This chassis holds the drive and cell inside a hopping pet ball's core; 200,000 are needed a year. From the ball's centre, with z along the turning axis, it sits in a housing of 20.3 mm spherical inner radius (18.5 mm near the equator), at z = -11.2 on a ring of 13.6 to 14.6 mm radius, between 5.6 mm posts at (-2.6, ±16.5), and carries a motor (15.5 mm can, 12 mm over flats, 6 mm pilot boss, face at z = -10, axis at x = 10), two 6 x 17 mm steel weights from z = -8.4 at (10.3, ±11), a 6 x 26 x 17 mm cell that swells to 6.5, centred at x = -1.75, and a board with its underside at z = 11 and 1.6 mm holes at (-6.4, ±11.3). It also guides an acetal gear's 4.8 mm hub on the axis, whose web lies at z = -13.5, and grips five 0.6 mm leads near (5, ±11), while at 1,700 rpm motor and weights pull outward with 6 N. A 1.2 mm rib of the housing at y = 0, from x = 16.1 outward, backs the motor and crosses the chassis's edge. The housing's cover presses the board down, and the chassis with it.

The gears' centre distance matters most, so one moulding holds both centres: a 6.05 mm hole for the motor's boss and a 5.0 mm bearing for the wheel's hub, 10 mm apart. Nylon suits the acetal hub and moulds well at this volume.

The floor is 1.2 mm thick and drops over the housing's ring with a lip that centres it. Pockets with 1.2 mm walls surround the motor and weights up to z = 1.5; outside, the housing's wall closes the weights' pockets and its rib the motor's. A 1.35 mm wall separates motor and cell, and its high ends carry the board. A gusseted wall backs the cell. The space between is 7.3 mm, so a new cell leaves 1.3 mm for a foam pad and a swollen one 0.8.

Two posts with 1.4 mm pegs locate the board. Two slits take two and three leads, and the board closes them. Slits of 1.2 and 1.8 mm would be just as wide as the leads side by side, so nothing would squeeze them and a pull could reach their solder joints. Both slits are therefore 0.5 mm wide, less than one lead, and take their leads one above another: three stand 1.8 mm high in a slit 2.8 mm deep, and its drafted sides squeeze each by 0.05 to 0.1 mm. In a wider slit, such as 1.0 mm for two or 1.5 mm for three, they would step over one another and stay loose. Ribs and pockets are drafted and open along z, so the mould needs no slides.

The part in build123d (millimetres):

```python
"""Cradle."""

import math
from build123d import *

DRAFT = 1
RIB_DRAFT = 0.5
BLEND = 0.4
GATE_FLAT = 0.4
LEAD_IN = 0.3
CORE_R = 21.5
CORE_WALL = 1.2
POST_X, POST_Y, POST_D = -2.6, 16.5, 5.6
SEAT_RING_R, SEAT_RING_W = 13.6, 1
RIB_T, TALL_RIB_T = 1.2, 1.35
END_FLOAT = 0.2
FIT = 0.2  # between pieces that lie still in each other
MODULE = 0.5
PINION_TEETH = 10
WHEEL_TEETH = 30
MOTOR_X = MODULE * (PINION_TEETH + WHEEL_TEETH) / 2
WHEEL_Z = -14.5
WHEEL_WEB = 1
WHEEL_HUB_D = 5
FLOOR_Z = -10
MOTOR_D = 15.5
MOTOR_FLATS = 12
MOTOR_BOSS_D = 6
CELL_T = 6
WEIGHT_D = 6
WEIGHT_X, WEIGHT_Y, WEIGHT_Z = 10.3, 11, -8.4
CELL_PAD_FITTED = 1.3
CRADLE_R, CRADLE_LAND = 17.2, 0.6
POCKET_TOP, WALL_TOP = 1.5, 8
MOTOR_WALL_X, MOTOR_WALL_Y = MOTOR_X - MOTOR_FLATS / 2 - FIT / 2 - TALL_RIB_T, 14.5
CELL_X = MOTOR_WALL_X - CELL_PAD_FITTED - CELL_T / 2
GUSSET_Y, GUSSET_FOOT = 5, -13  # they carry the cell's back wall out to the cradle's seat
BOARD_Z = 11
BOARD_T = 0.8
BOARD_TOP = BOARD_Z + BOARD_T
PEG_X, PEG_Y, PEG_D, BOARD_POST_D = -6.4, 11.3, 1.4, 2.9
LEAD_D, LEAD_SQUEEZE = 0.6, 0.1
FORK_X, FORK_Y, FORK_Z = 5.1, 11, 8.2  # forks of the cradle grip the leads, one above another, and the board closes them
ON_BASE = (Align.CENTER, Align.CENTER, Align.MIN)


def lean(height, angle=DRAFT):
    return abs(height) * math.tan(math.radians(angle))


def turned(*steps):
    """A solid of revolution about z. A step is a corner (r, z), or (r, z, R) if an arc of radius R leads to it."""
    with BuildPart() as form:
        with BuildSketch(Plane.XZ) as section:
            with BuildLine():
                for a, b in zip(steps, (*steps[1:], steps[0])):
                    RadiusArc(a[:2], b[:2], b[2]) if len(b) > 2 else Line(a[:2], b)
            make_face()
        revolve(section.sketch, Axis.Z)
    return form.part


def circles(form, *corners):
    """The edges that these corners (r, z) of a turned form make."""
    return [e for e in form.edges().filter_by(GeomType.CIRCLE) if any(math.dist((e.radius, e.arc_center.Z), corner) < 0.01 for corner in corners)]


def rib(x0, x1, y0, y1, root, tip):
    """A drafted rib that has these sizes at its root."""
    with BuildPart() as form:
        with BuildSketch(Plane.XY.offset(root)) as foot:
            with Locations(((x0 + x1) / 2, (y0 + y1) / 2)):
                Rectangle(abs(x1 - x0), abs(y1 - y0))
        extrude(foot.sketch, abs(tip - root), dir=(0, 0, math.copysign(1, tip - root)), taper=RIB_DRAFT)
    return form.part


def bay(width, z0, z1, draft=DRAFT):
    """A U about the screw post on the +y side, open toward the wall; this wide at z0, and narrower at z1, or wider if the draft is negative."""
    half = (width / 2, width / 2 - math.copysign(lean(z1 - z0, draft), draft))
    with BuildPart() as form:
        with Locations((POST_X, POST_Y, (z0 + z1) / 2)):
            Cone(*(half if z1 > z0 else half[::-1]), abs(z1 - z0))
        with BuildSketch(Plane.XZ.offset(-POST_Y)) as section:
            Polygon((POST_X - half[0], z0), (POST_X + half[0], z0), (POST_X + half[1], z1), (POST_X - half[1], z1), align=None)
        extrude(section.sketch, 5, dir=(0, 1, 0))
    return form.part


def both_sides(form):
    return [form, form.mirror(Plane.XZ)]


def pocket_walls():
    """The walls round the motor and the two weights beside it. Outside, the housing's wall closes the weights' pockets and its rib the motor's."""
    high, draft = POCKET_TOP - FLOOR_Z, lean(POCKET_TOP - FLOOR_Z, RIB_DRAFT)
    pockets = [((MOTOR_X, 0, FLOOR_Z), (MOTOR_D + FIT) / 2), *[((WEIGHT_X, s * WEIGHT_Y, FLOOR_Z), (WEIGHT_D + FIT / 2) / 2) for s in (1, -1)]]
    outward = Pos(WEIGHT_X, WEIGHT_Y) * Rot(0, 0, math.degrees(math.atan2(WEIGHT_Y, WEIGHT_X)))
    with BuildPart() as walls:
        for place, radius in pockets:
            with Locations(place):
                Cone(radius + RIB_T, radius + RIB_T - draft, high, align=ON_BASE)
        add(rib(MOTOR_WALL_X + 0.5, MOTOR_X + 4.8, -CORE_R, CORE_R, FLOOR_Z, BOARD_Z), mode=Mode.INTERSECT)
        add(turned((0, FLOOR_Z), (CRADLE_R - 0.1, FLOOR_Z), (CRADLE_R - 0.1 - draft, POCKET_TOP), (0, POCKET_TOP)), mode=Mode.INTERSECT)
        for place, radius in pockets:
            with Locations(place):
                add(turned((0, 0), (radius, 0), (radius + draft, high - 2 * LEAD_IN), (radius + draft + LEAD_IN, high), (0, high)), mode=Mode.SUBTRACT)
        add(both_sides(rib(WEIGHT_X - 2.3, WEIGHT_X + 2.3, MOTOR_D / 4, WEIGHT_Y, POCKET_TOP, FLOOR_Z)), mode=Mode.SUBTRACT)  # no thin web between the pockets
        add(both_sides(outward * rib(0, WEIGHT_D, -2.9, 2.9, POCKET_TOP, FLOOR_Z)), mode=Mode.SUBTRACT)
    return walls.part


def cell_wall():
    """The wall behind the cell, with its gussets and a lead-in."""
    face = CELL_X - CELL_T / 2
    back = face - TALL_RIB_T
    with BuildPart() as wall:
        with Locations((0, -GUSSET_Y), (0, GUSSET_Y)):
            add(rib(GUSSET_FOOT, face - 0.5, -RIB_T / 2, RIB_T / 2, FLOOR_Z, WALL_TOP))
        add(rib(back, face, -PEG_Y, PEG_Y, FLOOR_Z, WALL_TOP))
        with BuildSketch(Plane.XZ) as slopes:
            Polygon((GUSSET_FOOT - 1, FLOOR_Z - 1), (back - 1, WALL_TOP + 1), (GUSSET_FOOT - 1, WALL_TOP + 1), align=None)
            Polygon((face, WALL_TOP - 2), (face, WALL_TOP), (face - 0.6, WALL_TOP), align=None)
        extrude(slopes.sketch, PEG_Y, both=True, mode=Mode.SUBTRACT)
    return wall.part


under, wall_back = FLOOR_Z - CORE_WALL, MOTOR_WALL_X + TALL_RIB_T
bearing, bearing_z = WHEEL_HUB_D / 2, WHEEL_Z + WHEEL_WEB + END_FLOAT
pilot = SEAT_RING_R + SEAT_RING_W + FIT / 2
post_top = BOARD_POST_D / 2 - lean(BOARD_Z - FLOOR_Z, RIB_DRAFT)
with BuildPart() as cradle:
    add(turned((0, FLOOR_Z), (CRADLE_R, FLOOR_Z), (CRADLE_R, FLOOR_Z - CRADLE_LAND), (CRADLE_R - 0.5, under), (pilot + 1, under), (pilot + 0.9, under - 1), (pilot + LEAD_IN, under - 1),
               (pilot, under - 1 + LEAD_IN), (pilot, under), (bearing + 1.1, under), (bearing + 1, bearing_z), (bearing + 0.2, bearing_z),
               (bearing, bearing_z + LEAD_IN), (bearing, under), (0, under)))  # floor, pilot lip and the wheel's upper bearing
    fillet(circles(cradle, (pilot + 1, under), (bearing + 1.1, under)), BLEND)
    add(rib(MOTOR_WALL_X, wall_back, -MOTOR_WALL_Y, MOTOR_WALL_Y, FLOOR_Z, BOARD_Z))  # between motor and cell; its ends are seats of the board
    add(rib(MOTOR_WALL_X - 1, wall_back + 1, RIB_T - FORK_Y, FORK_Y - RIB_T, BOARD_Z, WALL_TOP), mode=Mode.SUBTRACT)
    add(cell_wall())
    with Locations((PEG_X, PEG_Y), (PEG_X, -PEG_Y)):  # the board's posts
        add(turned((0, FLOOR_Z), (BOARD_POST_D / 2, FLOOR_Z), (post_top, BOARD_Z), (PEG_D / 2, BOARD_Z), (PEG_D / 2, BOARD_TOP),
                   (PEG_D / 2 - LEAD_IN, BOARD_TOP + 0.5), (0, BOARD_TOP + 0.5)))
    add(pocket_walls())
    for s in (1, -1):
        slit = (LEAD_D - LEAD_SQUEEZE) / 2  # half its width, which is less than one lead
        add(rib(MOTOR_WALL_X + 0.5, WEIGHT_X - WEIGHT_D / 2 - FIT, s * FORK_Y - TALL_RIB_T / 2, s * FORK_Y + TALL_RIB_T / 2, FLOOR_Z, BOARD_Z))  # lead fork
        with BuildSketch(Plane.XZ.offset(-s * FORK_Y)) as fork:
            Polygon(*[(FORK_X + x, z) for x, z in ((slit, FORK_Z), (slit + 0.03, BOARD_Z - 0.6), (slit + LEAD_IN, BOARD_Z), (-slit - LEAD_IN, BOARD_Z),
                                                   (-slit - 0.03, BOARD_Z - 0.6), (-slit, FORK_Z))], align=None)
        extrude(fork.sketch, TALL_RIB_T, both=True, mode=Mode.SUBTRACT)
        add(rib(WEIGHT_X - WEIGHT_D / 2 - 0.5, WEIGHT_X + 1.5, s * WEIGHT_Y - 0.5, s * WEIGHT_Y + 0.5, FLOOR_Z, WEIGHT_Z))  # the weight stands on it
    add(both_sides(bay(POST_D + 3 * FIT, FLOOR_Z, under - 2, -DRAFT)), mode=Mode.SUBTRACT)  # keys it on the screw posts, which also end the cell's pocket
    with Locations((MOTOR_X + MOTOR_FLATS / 2 - FIT, 0, FLOOR_Z)):
        Box(4, RIB_T + 2 * FIT, 4, align=(Align.MIN, Align.CENTER, Align.CENTER), mode=Mode.SUBTRACT)
    with Locations((MOTOR_X, 0, FLOOR_Z)):
        Cylinder(MOTOR_BOSS_D / 2 + 0.025, 2 * CORE_WALL, mode=Mode.SUBTRACT)  # a close fit: it sets the gears' centres
    with Locations((GATE_FLAT - CRADLE_R, 0, FLOOR_Z)):  # flat for the gate
        Box(2 * GATE_FLAT, CRADLE_R, 3 * CORE_WALL, align=(Align.MAX, Align.CENTER, Align.CENTER), mode=Mode.SUBTRACT)

result = cradle.part
```
